A robot's turret must not turn past its end of travel. A lug on the turret hits this part, which stands in the iron base.

Heights are from the floor of its socket.
- Socket: 18 mm bore, 30 mm deep, its axis 187 mm from the turret's axis.
- Above it, up to 61 mm, is a well 54 mm long in the direction of the blow and 20 mm wide.
- The lug sweeps between 75 and 101 mm.
- Radially there is room from 174 to 199 mm from the turret's axis.
- At the drive's peak torque the lug pushes with 5.0 kN, and the part must hold.
- A full-speed collision brings about 185 J. The part may be spoiled, but must still catch the lug and spare the base.
- A fitter must be able to replace it.

300 a year, indoors.

The part has two duties: hold 5.0 kN, and give way in a controlled manner at 185 J. A soft S355 pin does both; a hardened one could snap.

It is turned from 18 mm bright bar, 91 mm long. The bar must be peeled, not cold-drawn: drawing hardens the steel, and the base would take a harder blow. The lug bears about 53 mm above the socket's mouth, which gives 5.0 × 53 = 265 N m. The fully plastic moment at the mouth is 17.92³/6 × 345 = 331 N m, so the skin yields a little but the pin stands.

In a collision, at some 450 MPa of hardened flow stress, it absorbs 185 J over about 25°. That is an estimate to be tested. The well leaves room for about 28°. Bent by 25°, the pin still reaches 85 mm high, 10 above the lug's lower edge.

The lower 31 mm are 17.92 mm across, so the pin slides in with retaining compound and can be drawn out again. Only the part above is painted. Both ends are chamfered.

The model, in build123d:

```python
"""J1 stop pin."""

from build123d import *

BOX_TOP = 247
STOP_SIZE = (27, 36, 30)
J1_PIN_D = 18
J1_PIN_FOOT = 186
J1_PIN_ROOT = 216
PLAY = 0.04


def turned(profile, place=Plane.XY, mode=Mode.ADD):
    """Revolves (radius, height) points about the z axis of a plane."""
    outline = Face(Wire.make_polygon([place.from_local_coords((r, 0, z)) for r, z in profile]))
    return revolve(outline, Axis(place.origin, place.z_dir), mode=mode)


J1_PIN_LENGTH, J1_PIN_SEAT, J1_PIN_R = BOX_TOP + STOP_SIZE[2] - J1_PIN_FOOT, J1_PIN_ROOT - J1_PIN_FOOT + 1, J1_PIN_D / 2
J1_PIN_PROFILE = [
    (J1_PIN_R - 1, 0), (J1_PIN_R - PLAY, 1), (J1_PIN_R - PLAY, J1_PIN_SEAT), (J1_PIN_R, J1_PIN_SEAT + 1), (J1_PIN_R, J1_PIN_LENGTH - 1.5), (J1_PIN_R - 1.5, J1_PIN_LENGTH),
    (0, J1_PIN_LENGTH), (0, 0),
]

with BuildPart() as part:
    turned(J1_PIN_PROFILE)

result = part.part
```
